- Carries the serial number of a server battery on the front of its PC-ABS case, to be scanned before fitting.
- Datum: x from the lead end, z up from the underside.
- The face is flat. Air windows begin at z = 13.5 mm, notches end at z = 1.3 mm, and a small vent ends at x = 74.8 mm. The case is 142 mm long.
- A cloth-taped lead lies loosely alongside.
- Nothing else fits closely against this face.
- Each pack has one: 300,000 a year.

The label needs a flat strip that blocks no air. Between notches and windows there are 12.2 mm of height, and I use 8 of them, from z = 4.5 to 12.5 mm. That leaves 1 mm below the windows. At 40 mm long, from x = 76 to 116 mm, it clears the vent by 1.2 mm and has room for a bar code with its number.

The film is self-adhesive polyester, 0.1 mm thick, which stands up to the lead rubbing on it. With nothing close in front, it can sit on the surface without a recess. Corners are rounded to 0.6 mm so that the lead does not pick them up. A steel-rule die cuts it.

The model, in FreeCAD:

```python
"""Serial label, drawn flat: origin in the middle of its adhesive face, x along the case, y up the case, z out from its front."""

import FreeCAD as App
import Part
from FreeCAD import Vector

LABEL_T = 0.1
LABEL_R = 0.6
SERIAL = (40, 8)


def sticker(length, width, thickness):
    box = Part.makeBox(length, width, thickness, Vector(-length / 2, -width / 2, 0))
    upright = [e for e in box.Edges if abs(e.tangentAt(e.FirstParameter).z) > 0.99]
    return box.makeFillet(LABEL_R, upright)


result = sticker(*SERIAL, LABEL_T)
Part.show(result)
```
